In a leg actuator, a moving member carries the thrust of the lead nut out through the nose to a rod end.

Positions are from its inner end, which seats on the nut.

- Nut: M12 x 1 male nose, 12 mm long.
- Outer end: a plug for the rod end, with its shoulder at 112 mm and an M12 x 1 male stud 14 mm long.
- The 8 mm lead screw reaches up to 95 mm inside.
- It slides 100 mm through a polymer bush, 15.04 mm in bore and 8 mm long, and then past a rubber wiper.
- Thrust: 290 N peak, push or pull, at 23 mm/s.
- Floor dust and an occasional shower.
- Volume: 36 a year.

The screw must pass inside, so this is a tube. It starts as drawn 6061-T6 tube, faced to 112 mm and tapped at both ends. Then it is ground to 14.96 mm, which gives 0.08 mm of play in the bush, and left bare; its wear from bush, wiper and dust is to be tested.

The 11 mm bore does two jobs. It leaves 1.5 mm round the 8 mm screw, and it is the tapping size for M12 x 1, so the tube needs no boring before the threads are cut. Each thread is 15 mm deep, 1 mm more than the plug's stud, so the plug seats on its shoulder and not on the end of the thread.

The threaded ends are the weakest section. About 63 mm² remains outside the 12 mm thread, and 290 N puts 4.6 MPa on it. Chamfers of 0.4 mm on the outer edges let the rod enter bush and wiper without cutting them.

The part in build123d (millimetres):

```python
"""Stride rod."""

from build123d import *

LEAD_IN = 0.4
RUNNING = 0.04  # off the diameter of a shaft in a bush
STRIDE_SHORTEST = 235
NUT_Z = 62
NUT_LENGTH = 25
SLIDER_T = 8
ROD_Z = NUT_Z + NUT_LENGTH + SLIDER_T
ROD_D = 15
ROD_BORE = 11
ROD_THREAD = 12
ROD_TAPPED = 15
PLUG_CONE = 8
EYE_REACH = 20
ON_FLOOR = (Align.CENTER, Align.CENTER, Align.MIN)


def rod_length(shortest):
    return shortest - EYE_REACH - PLUG_CONE - ROD_Z


shortest = STRIDE_SHORTEST

length = rod_length(shortest)
with BuildPart() as rod:
    Cylinder(ROD_D / 2 - RUNNING / 2, length, align=ON_FLOOR)
    chamfer(rod.edges().filter_by(GeomType.CIRCLE), LEAD_IN)
    Hole(ROD_BORE / 2)
    with Locations((0, 0, 0), (0, 0, length - ROD_TAPPED)):
        Cylinder(ROD_THREAD / 2, ROD_TAPPED, align=ON_FLOOR, mode=Mode.SUBTRACT)

result = rod.part
```
